One valve block controls all the oil of a small forklift: lift, side shift and fork spacing.

- Valves: four SAE 08-3 three-way and two SAE 08-2 two-way cartridges, all with a 3/4-16 UNF thread. Coils are 33 mm in diameter and must all be reached from one side.
- The three-way valves have side ports 14.3 and 28.6 mm below their seat, the two-way valves only the upper one. The three-way valves take pressure at the deeper one and drain at the upper one; the work port is at the nose.
- The two two-way valves raise and lower the same ram. They share one outlet and a G1/4 pressure sensor.
- Five outlet hoses, pump line and tank line: G3/8.
- 160 bar, 19 L/min.
- It is held by one side face, on an upright steel bracket.
- 150 a year.

Six coils of 33 mm in a column need a 35 mm pitch, which makes the block 225 mm high. It is 90 mm wide and 80 mm deep. The valves enter one face, and the five outlet hoses leave the opposite one straight behind their valves.

Two 15 mm galleries, pressure and tank, run the full height 22 mm either side of the middle. Short 6 mm cross drillings from the side faces join them to the valves' ports, and ten M8 × 1 plugs close these. An 8 mm drilling from the top links the lift and lowering valves and ends in the sensor's port.

The web between gallery and valve bore is 6.1 mm. Taken as a thick tube of 7.5 mm inner and 13.6 mm outer radius, it sees 16 MPa × (13.6² + 7.5²) / (13.6² − 7.5²) = 30 MPa at the gallery's wall. 6061-T6 yields at about 240 MPa, so it is strong enough, and it cuts fast. Every passage is a straight hole for the mill. The price is 11 m/s in a 6 mm drilling at full flow, accepted because each is short. The block is anodised, with its fits masked.

The model, in CadQuery:

```python
"""Manifold."""

import math
import cadquery as cq

SIDES = (-1, 1)
G14 = 13.16
G38 = 16.66


def grid(us, vs):
    return [(u, v) for v in vs for u in us]


def both(size, middle=0):
    return middle - size, middle + size


def tan(degrees):
    return math.tan(math.radians(degrees))


MANIFOLD = (90, 80, 225)
STATIONS = [25 + 35 * k for k in range(6)]  # from below: shift left, forks open, forks close, shift right, lift, lower
WAYS = 3, 3, 3, 3, 2, 2
CAVITIES = {3: ((17.5, 18.3), (15.87, 32.4), (14.27, 43.3)), 2: ((17.5, 18.3), (12.7, 29.4))}  # SAE 08-3 and 08-2: (bore, depth)
VALVE_THREAD = 19.05
VALVE_THREAD_L = 11
VALVE_SEAT = 20.6
SEAT_ANGLE = 15
SEAT_DEPTH = 2.5
SEAT_FOOT = VALVE_SEAT - 2 * SEAT_DEPTH * tan(SEAT_ANGLE)
UPPER_PORT, LOWER_PORT, LEAD_IN, STEP_FLAT = 14.3, 28.6, 30, 0.15  # depths of a cavity's side ports; the cones between its bores are 30 degrees
GALLERIES, GALLERY_D = grid(both(22), [MANIFOLD[1] - (UPPER_PORT + LOWER_PORT) / 2]), 15  # pressure, tank
FEEDS = grid([MANIFOLD[1] - LOWER_PORT], STATIONS[:4]) + [(MANIFOLD[1] - UPPER_PORT, STATIONS[4])]
DRAINS = grid([MANIFOLD[1] - UPPER_PORT], STATIONS[:4] + STATIONS[5:])
CROSS_D, CROSS_PLUG, CROSS_SEAT, CROSS_THREAD_L = 6, 8, (13, 4), 11
WORK_D, PORT_DEPTH, LINK_Y, LINK_D = 10, 14, 28, 8  # the link joins the lowering valve and the sensor to the ram's port
MANIFOLD_SCREWS = grid([13], (42.5, 147.5))


def holes(places, d, depth, plane):
    """Drilled from the plane along its normal."""
    return plane.pushPoints(places).circle(d / 2).extrude(depth)


def at_z(z):
    """A plane that is read in (x, y)."""
    return cq.Workplane("XY", origin=(0, 0, z))


def at_x(x):
    """Read in (y, z), toward +x."""
    return cq.Workplane("YZ", origin=(x, 0, 0))


def at_y(y):
    """Read in (x, z), toward -y."""
    return cq.Workplane("XZ", origin=(0, y, 0))


def cavity(ways):
    """Stepped, so that each seal passes the side ports above its own bore untouched: (radius, depth)."""
    steps, r = CAVITIES[ways], VALVE_THREAD / 2
    corners = [(0, 0), (VALVE_SEAT / 2, 0), (SEAT_FOOT / 2, SEAT_DEPTH), (r, SEAT_DEPTH + SEAT_FOOT / 2 - r), (r, VALVE_THREAD_L), (steps[0][0] / 2, VALVE_THREAD_L)]
    for (wide, depth), (narrow, _) in zip(steps, steps[1:]):
        mouth = wide / 2 - STEP_FLAT
        corners += [(wide / 2, depth), (mouth, depth), (narrow / 2, depth + (mouth - narrow / 2) / tan(LEAD_IN))]
    return *corners, (steps[-1][0] / 2, steps[-1][1]), (0, steps[-1][1])


width, depth, height = MANIFOLD
hosed = grid([0], STATIONS[:5])
manifold = cq.Workplane("XY").box(width, depth, height, centered=(True, False, False))
for z, ways in zip(STATIONS, WAYS):
    manifold = manifold.cut(
        cq.Workplane("XY", origin=(0, depth, z))
        .polyline([(r, -deep) for r, deep in cavity(ways)])
        .close()
        .revolve(360, (0, 0, 0), (0, 1, 0))
    )
manifold = (
    manifold
    .cut(holes(hosed, WORK_D, depth, at_y(depth)))
    .cut(holes(hosed, G38, PORT_DEPTH, at_y(PORT_DEPTH)))
    .cut(holes([(0, STATIONS[5])], WORK_D, depth - LINK_Y + WORK_D / 2, at_y(depth)))
    .cut(holes([(0, LINK_Y)], LINK_D, height - STATIONS[4], at_z(STATIONS[4])))
    .cut(holes([(0, LINK_Y)], G14, PORT_DEPTH, at_z(height - PORT_DEPTH)))
    .cut(holes(GALLERIES, GALLERY_D, height, at_z(0)))
    .cut(holes(GALLERIES, G38, PORT_DEPTH, at_z(0)))
    .cut(holes(GALLERIES, G38, PORT_DEPTH, at_z(height - PORT_DEPTH)))
)
for side, places in zip(SIDES, (FEEDS, DRAINS)):
    for d, deep in (CROSS_SEAT, (CROSS_PLUG, CROSS_SEAT[1] + CROSS_THREAD_L), (CROSS_D, width / 2)):
        manifold = manifold.cut(holes(places, d, deep, at_x(-width / 2 if side < 0 else width / 2 - deep)))
manifold = manifold.cut(holes(MANIFOLD_SCREWS, 8, 19, at_x(width / 2 - 19)))

result = manifold
```
